- Job: engages a vise's screw from below, and drops clear so that the jaw can slide by hand.
- Datum: the screw's axis and the nut's mid-length.
- Screw: 21.9 mm across, right-hand buttress, 4 mm pitch, 2.75 mm deep; load flank 5 degrees, back 30 degrees. It pulls the nut towards the vise's front, the program's +x, with 13 kN.
- Guide slot: 60.15 mm long, 26 mm wide, open at top and bottom, its corners rounded to 1 mm.
- Two springs, 10 mm across and 34 mm long when fitted, stand 22 mm either side of the middle on a plate 52 mm below the axis. That plate has a 31 × 14 mm opening at the middle.
- Cross shaft, 12.95 mm, 63 mm below the axis, with a cam 16 mm wide. The cam presses down on the nut: its contact lies 0.8 mm under the shaft's centre when engaged, 6.1 mm when released and 6.5 mm on the way.
- Pull from the cam: up to 0.8 kN.
- Greased; 4,000 a year.

The thread rubs on the turning screw under load, and greased ductile iron suits that. It is sand cast on its side, then milled, bored, threaded, punch-marked, tumbled and blackened.

It fills the slot at 60 × 25.8 mm, for the most thread. Its 1.2 mm corner chamfers clear the slot's 1 mm radii, so the loaded end lies flat; with 0.7 mm it would stand off by up to 0.05 mm and bear on its edges. The 17.2 mm bore makes the teeth overlap the screw by 2.35 mm. About 550 mm² of flank carries 13 kN at 24 MPa. That holds only one way round. The nut also goes in back to front, and then bears on just 0.9 mm of flank height, about 250 mm² at 52 MPa. Only a punch mark tells its ends apart: it lies under the yoke, 8 mm from the middle towards +x, and is fitted towards the vise's front.

The top is cut off 6.5 mm below the axis. A full half circle would catch on the screw's helix as it drops; this shorter arc draws straight out. After the cam's 5.3 mm the nearest corners clear the screw by 2.1 mm. Both mouths are coned.

Below hangs a yoke, 28 × 11 mm, which passes the plate's opening. Its 19 × 14 mm eye leaves the shaft free at both ends of the stroke, and a 5.2 mm bar under it takes the cam's pull. Two 11 mm pockets, up to 18 mm below the axis, house the springs.

CAD program (FreeCAD, mm):

```python
"""Nut half."""

from math import radians, sqrt, tan
import FreeCAD as App
import Part
from FreeCAD import Vector

DRAFT = 1
STOCK = 2
SCREW_Z = 158
SCREW_D = 21.9
PITCH = 4
THREAD_DEPTH = 2.75
GROOVE_W = 1.75
FLANK_ANGLE = 5
BEVEL = 1.45
BEVEL_ANGLE = 30
LEVER_Z = 95
CAM_SHUT = 0.8
NUT_L = 60
NUT_W = 25.8
NUT_CHAMFER = 1.2  # clears the 1 mm radii in the slot's corners
NUT_TOP = 6.5
NUT_DEPTH = 45
NUT_BORE = 17.2
NUT_MOUTH = 23
YOKE_L, YOKE_T, YOKE_BAR, EYE_L, EYE_H, EYE_R = 28, 11, 5.2, 19, 14, 3
NUT_SPRING_X = 22
NUT_SPRING_L = 34
NUT_POCKET = 11
MARK_X, MARK_DEPTH = 8, 1  # the punch mark goes towards the vise's front
BLOCK_Z = 106
FLANK_SLOPE, PITCH_LINE = tan(radians(FLANK_ANGLE)), (SCREW_D - NUT_BORE) / 4  # the pitch line's depth under either crest
GROOVE_MID = (THREAD_DEPTH - PITCH_LINE) * FLANK_SLOPE + GROOVE_W / 2  # along the axis, from the load flank on the pitch line
BEVEL_FOOT = GROOVE_MID + GROOVE_W / 2 + (THREAD_DEPTH - BEVEL) * FLANK_SLOPE
YOKE_DEPTH = SCREW_Z - LEVER_Z + CAM_SHUT
POCKET_DEPTH = SCREW_Z - BLOCK_Z - NUT_SPRING_L  # the springs' seats in the nut


def thread_groove(crest, way):
    """One right-hand turn of the thread's groove, whose load flank starts on +x; way is -1 in the screw and 1 in the nut."""
    floor, air = THREAD_DEPTH - 0.01, 0.2
    corners = [(-air, -(PITCH_LINE + air) * FLANK_SLOPE), (floor, GROOVE_MID - GROOVE_W / 2), (floor, GROOVE_MID + GROOVE_W / 2),
               (BEVEL, BEVEL_FOOT), (-air, BEVEL_FOOT + (BEVEL + air) * tan(radians(BEVEL_ANGLE)))]
    points = [Vector(crest + way * depth, 0, -way * along) for depth, along in corners]
    profile = Part.makePolygon(points + points[:1])
    path = Part.Wire(Part.makeHelix(PITCH, PITCH, crest))
    return path.makePipeShell([profile], True, True)


def yoke_outline(y, inset):
    """The yoke's outline in the plane at y, drawn in by the draft."""
    side, tip = YOKE_L / 2 - inset, -YOKE_DEPTH - YOKE_BAR
    head, foot = -POCKET_DEPTH - inset, tip + inset
    # the corners' radii keep their centres
    cx, cz = YOKE_L / 2 - 4, tip + 4
    diagonal = (4 - inset) / sqrt(2)
    segments = [
        Part.LineSegment(Vector(-side, y, head), Vector(-side, y, cz)),
        Part.Arc(Vector(-side, y, cz), Vector(-cx - diagonal, y, cz - diagonal), Vector(-cx, y, foot)),
        Part.LineSegment(Vector(-cx, y, foot), Vector(cx, y, foot)),
        Part.Arc(Vector(cx, y, foot), Vector(cx + diagonal, y, cz - diagonal), Vector(side, y, cz)),
        Part.LineSegment(Vector(side, y, cz), Vector(side, y, head)),
        Part.LineSegment(Vector(side, y, head), Vector(-side, y, head)),
    ]
    return Part.Wire([segment.toShape() for segment in segments])


def nut_half_casting():
    """The nut hangs under the x axis, with its yoke below it and stock on its top, ends and sides."""
    x, top, yoke = NUT_L / 2 + STOCK, STOCK - NUT_TOP, YOKE_L / 2
    slope = tan(radians(DRAFT))
    width = NUT_W / 2 + STOCK
    inset = width * slope
    block = Part.makeWedge(
        -x + inset, -width, -NUT_DEPTH + inset, -NUT_DEPTH, -x,
        x - inset, 0, top - inset, top, x,
    )
    hanger = Part.makeLoft(
        [yoke_outline(0, 0), yoke_outline(-YOKE_T / 2, YOKE_T / 2 * slope)], True, True
    )
    side = block.fuse(hanger).removeSplitter()
    # the root of the yoke, under the nut
    root = App.BoundBox(
        -yoke - 1, -YOKE_T / 2 - 0.5, -NUT_DEPTH - 1, yoke + 1, -0.5, -NUT_DEPTH + 1
    )
    side = side.makeFillet(2, [e for e in side.Edges if root.isInside(e.CenterOfMass)])
    return side.fuse(side.mirror(Vector(0, 0, 0), Vector(0, 1, 0))).removeSplitter()


blank = Part.makeBox(
    NUT_L, NUT_W, SCREW_Z, Vector(-NUT_L / 2, -NUT_W / 2, -NUT_TOP - SCREW_Z)
)
blank = blank.makeChamfer(NUT_CHAMFER, [e for e in blank.Edges if e.BoundBox.ZLength > 1])

# the bore, with a 45 degree mouth at either end
end, mouth = NUT_L / 2, (NUT_MOUTH - NUT_BORE) / 2
bore = Part.Face(Part.makePolygon([
    Vector(-end, 0, 0), Vector(end, 0, 0), Vector(end, NUT_MOUTH / 2, 0), Vector(end - mouth, NUT_BORE / 2, 0),
    Vector(mouth - end, NUT_BORE / 2, 0), Vector(-end, NUT_MOUTH / 2, 0), Vector(-end, 0, 0),
])).revolve(Vector(0, 0, 0), Vector(1, 0, 0), 360)

half = nut_half_casting().common(blank).cut(bore)

# the thread runs along x, and its turns meet above the nut
groove = (
    thread_groove(NUT_BORE / 2, 1)
    .rotated(Vector(0, 0, 0), Vector(0, 0, 1), 180)
    .rotated(Vector(0, 0, 0), Vector(0, 1, 0), 90)
)
for k in range(-9, 8):
    half = half.cut(groove.translated(Vector((k + 0.5) * PITCH, 0, 0)))

eye = Part.makeBox(EYE_L, 2 * YOKE_T, EYE_H, Vector(-EYE_L / 2, -YOKE_T, -YOKE_DEPTH))
eye = eye.makeFillet(EYE_R, [e for e in eye.Edges if e.BoundBox.YLength > 1])
pockets = [
    Part.makeCylinder(NUT_POCKET / 2, NUT_DEPTH, Vector(x, 0, -POCKET_DEPTH - NUT_DEPTH))
    for x in (-NUT_SPRING_X, NUT_SPRING_X)
]

# the punch mark under the yoke, a 90 degree cone that starts below the surface
mark = Part.makeCone(
    2 * MARK_DEPTH, 0, 2 * MARK_DEPTH, Vector(MARK_X, 0, -YOKE_DEPTH - YOKE_BAR - MARK_DEPTH)
)

result = half.cut([eye] + pockets + [mark]).removeSplitter()
Part.show(result)
```
